Two upright pins line up a shuttle's battery with its electrical socket, and keep out a battery that is turned round. Heights count from the top of the well's floor.

- The floor is 4 mm steel and can be reached from below; under one pin a glued rubber pad covers it. Nothing may stand out under it.
- The case has a 2 mm sheet bottom with a 12.6 mm hole for each pin. Seated, its underside is at 15 mm; other pads carry its weight.
- The socket's top is at 35 mm. The case must be centred by the time it gets there.
- The case may arrive 3 mm off centre.
- Inside the case, cables cross above the holes at 64 mm.
- Loads: 75 N sideways in braking; a wrongly turned battery of 25 kg may be set down on the pins.
- A pin must be replaceable.
- Needed: 600 a year.

This is a round piece with one thread, so it is turned from free-cutting bar.

The guiding diameter is 12 mm, which leaves 0.3 mm all round in the case's hole. It runs up to 35 mm, exactly the height of the socket, so the case is centred when the two meet. Above that the pin tapers over 22 mm to a 6 mm tip. In a 12.6 mm hole that tip finds its way from 3.3 mm off centre. The whole pin is 57 mm high and stays 7 mm below the cables.

Its foot is 16 mm across, for a steadier stand on the thin floor. It is 12 mm high and ends 3 mm under the seated case.

An M5 thread, 14 mm deep, takes a countersunk screw from below. The floor stays flush, and a bent pin comes off with one key from below, while pliers on its round foot keep it from turning with the screw. At one of the two, the rubber pad must be peeled back first.

The part in CadQuery (millimetres):

```python
"""Battery pin."""

import cadquery as cq

PITCH = {3: 0.5, 4: 0.7, 5: 0.8, 6: 1.0, 8: 1.25, 10: 1.5}
TAP_DRILL = {3: 2.5, 4: 3.3, 5: 4.2, 6: 5.0, 8: 6.8, 10: 8.5}
BATTERY_PIN_D = 12
BATTERY_PIN_FOOT, BATTERY_PIN_L, BATTERY_PIN_TAPER, BATTERY_PIN_TIP = (16, 12), 57, 22, 6


def tapped(m, blind):
    """A blind tapped hole, up from the origin. Threads are plain, at the major diameter."""
    d = TAP_DRILL[m]
    depth = blind + 3 * PITCH[m]
    outline = [(0, 0), (m / 2, 0), (m / 2, blind), (d / 2, blind), (d / 2, depth), (0, depth + 0.3 * d)]
    return turned(outline)


def turned(outline):
    """A solid of revolution about Z from its half section, given as (radius, z)."""
    return cq.Workplane("XZ").polyline(outline).close().revolve(360, (0, 0, 0), (0, 1, 0))


BATTERY_PIN = [(BATTERY_PIN_TIP / 2, BATTERY_PIN_L), (BATTERY_PIN_D / 2, BATTERY_PIN_L - BATTERY_PIN_TAPER), (BATTERY_PIN_D / 2, BATTERY_PIN_FOOT[1]),
               (BATTERY_PIN_FOOT[0] / 2, BATTERY_PIN_FOOT[1]), (BATTERY_PIN_FOOT[0] / 2, 0)]

pin = turned([(0, 0), *BATTERY_PIN[::-1], (0, BATTERY_PIN_L)]).cut(tapped(5, blind=14))

result = pin
```
